An M16 axle nut, 24 mm across flats and tightened to 30 Nm, clamps a fork leg through this washer. Below it lie a 34 mm collar and the leg, whose slot is 28 mm wide. The axle's thread has a flat 4.5 mm from its axis, and a rubber grommet with the cables lies in the collar on that side, directly under the washer. One of them, a grey cable 3.5 mm thick, comes out beside the washer's tab and climbs past the nut, which it must not touch. The washer must not turn with the nut, or it would drag on the grommet. It works outdoors in rain; 200 a year are wanted.

A plain round hole would let the nut drag the washer round, so the hole is D-shaped: 16.3 mm across, with its flat 4.65 mm from the axis, which leaves 0.15 mm of play on the axle.

The disc is 34 mm across, like the collar, and overlaps the fork leg by 3 mm on each side of the slot. It is laser-cut from 2 mm S235, tumbled, bent and then zinc-plated and passivated, because blackening alone won't keep rust off in rain. The zinc is 8 µm thick, which still leaves 0.14 mm of play on the axle. The outline also has a tab 9 mm wide, 10 degrees off the flat's direction. It reaches 24 mm from the axis, and its end is bent up to a lip 8 mm high, with a 2 mm inside radius that the brake forms in one stroke. The lip stands between the grey cable and the nut, but only low down: it rises 6 mm above the disc, and the nut is 15 mm high. Above the lip a taut cable could still reach the nut, so the cable must be clipped to the fork leg with enough slack to pass clear of the nut's corners. The lip's inner face is 22 mm from the axis and the nut's corners reach only 13.9 mm, so it doesn't lock the nut; a separate lock washer on the axle's end does that. The clip, for a 3.5 mm cable, is asked of the fork's designer; the model below leaves it out.

The part in OpenSCAD (millimetres):

```openscad
// Tab washer.

$fn = 96;

THREAD_D = 16;
CABLE_AT = 55;  // direction in which the harness leaves
WAY_FLAT = 4.5;
COLLAR_D = 34;
TAB_AT = 45;
TAB_W = 9;
TAB_R = 24;
TAB_T = 2;
TAB_LIP = 8;
TAB_BEND_R = 2;
KEYED_PLAY = 0.15;  // before plating; 0.008 of zinc goes on after bending

eps = 0.01;

// The washer's flat, its tab along X out to reach.
module tab_washer_outline(reach) {
    difference() {
        union() {
            circle(d = COLLAR_D);
            translate([0, -TAB_W / 2]) square([reach, TAB_W]);
        }
        circle(r = THREAD_D / 2 + KEYED_PLAY);
    }
    rotate(CABLE_AT - TAB_AT)  // it keys on the axle's flat
        translate([WAY_FLAT + KEYED_PLAY, -THREAD_D / 2])
            square([THREAD_D / 2 - WAY_FLAT + 1, THREAD_D]);
}

function arc(r, from, to, steps = 24) =
    [for (i = [0 : steps]) let (a = from + (to - from) * i / steps) r * [cos(a), sin(a)]];

// The bend and the lip above it, seen from the side, about the bend's axis.
module tab_end_profile() {
    outer_r = TAB_BEND_R + TAB_T;
    lip = TAB_LIP - TAB_T - TAB_BEND_R;
    polygon(concat(
        [[-eps, -outer_r]],
        arc(outer_r, -90, 0),
        [[outer_r, lip], [TAB_BEND_R, lip]],
        arc(TAB_BEND_R, 0, -90),
        [[-eps, -TAB_BEND_R]]
    ));
}

TAB_BEND_AT = TAB_R - TAB_T - TAB_BEND_R;

union() {
    linear_extrude(TAB_T) tab_washer_outline(TAB_BEND_AT);
    translate([TAB_BEND_AT, 0, TAB_T + TAB_BEND_R])
        rotate([90, 0, 0])
            linear_extrude(TAB_W, center = true) tab_end_profile();
}
```
